Water and cut grass must not get past the height-adjustable cutter into the mower's chassis. Design the flexible seal between them.

The chassis has a round well, 114 mm inside. Its rim, 57 to 61.5 mm in radius, is the datum. A flat ring is screwed down over it and leaves a gap of 1.6 mm. Hold-down bosses begin at 64.7 mm radius. The cutter's cup, 76 mm across, hangs in the middle. Under it lies a plate with a collar 67 mm across, and between plate and cup is a gap of 1.5 mm, from -29.5 to -28 mm. From there the cup travels down 30 mm. Keys on the cup reach out to 42.7 mm radius.

The whole cutter weighs only 9 N and its setting is held lightly, so keep the pull at full stretch below 15 N. Sun, rain, fertiliser. 20,000 a year.

The seal must lengthen by 30 mm and hardly pull. A plain sleeve would have to stretch to more than twice its length, so I fold it. Four folds between 45.2 and 54.7 mm radius hold about 89 mm of wall, and the lowest setting needs only some 55 mm. The rubber mainly bends and stretches little. With a 1 mm wall at 50 Shore A I estimate 11 N, to be tested.

The folds stay just clear of the well outside and of the keys inside. EPDM stands sun and rain. It is pressed round a core and stripped off, which folds this soft allow.

Both ends are flanges clamped by the neighbours, without glue. The lower one is 1.8 mm thick in a 1.5 mm gap. The upper one is 1.2 mm with a narrow bead at 59 mm radius, over the middle of the rim. The bead is squeezed by 0.5 mm, so a modest screw force seals it.

The part in CadQuery (millimetres):

```python
"""Bellows, at the highest cut. Z = 0 is the ground; the well's rim, from which the brief measures, is at Z = 100."""

import math
import cadquery as cq

TUB_WALL = 4
SHIELD_Z = 68
SHIELD_T = 2.5
WELL_R = 57
WELL_TOP = 100
GUIDE_Z = (101.6, 122)
BELLOWS_R, BELLOWS_T, BELLOWS_FOLDS = (45.2, 54.7), 1, 4  # 50 Shore A; at the lowest cut it pulls with about the cutter's weight
BELLOWS_FLANGE_T, SEAL_BEAD_R, SEAL_BEAD, SEAL_BEAD_SQUEEZE = 1.2, WELL_R + TUB_WALL / 2, (1.6, 0.8), 0.5  # the bead on its upper flange: widths at root and tip


def turned(*profile):
    """Points of radius and height, revolved about Z."""
    return cq.Workplane("XZ").polyline(profile).close().revolve(360, (0, 0, 0), (0, 1, 0))


def bellows_line():
    """Radius and height along the middle of the bellows' folds, from the bottom up."""
    low, high = SHIELD_Z + SHIELD_T + 2.2, WELL_TOP - 2
    steps = 2 * BELLOWS_FOLDS + 1
    return [(BELLOWS_R[k % 2], low + (high - low) * k / steps) for k in range(steps + 1)]


foot, line = SHIELD_Z + SHIELD_T, bellows_line()
t = BELLOWS_T / 2 * math.dist(*line[:2]) / (line[1][1] - line[0][1])  # half the wall, along the radius
outer, inner = [(r + t, z) for r, z in line], [(r - t, z) for r, z in line]
face, crest, (root, tip) = WELL_TOP + BELLOWS_FLANGE_T, GUIDE_Z[0] + SEAL_BEAD_SQUEEZE, (w / 2 for w in SEAL_BEAD)
seal_bead = [(SEAL_BEAD_R + root, face), (SEAL_BEAD_R + tip, crest), (SEAL_BEAD_R - tip, crest), (SEAL_BEAD_R - root, face)]
bellows = turned(
    (34, foot),
    (outer[0][0], foot),
    *outer,
    (outer[-1][0], WELL_TOP),
    (WELL_R + 5, WELL_TOP),
    (WELL_R + 5, face),
    *seal_bead,
    (inner[-1][0], face),
    *inner[::-1],
    (inner[0][0], foot + 1.8),
    (34, foot + 1.8),
)

result = bellows
```
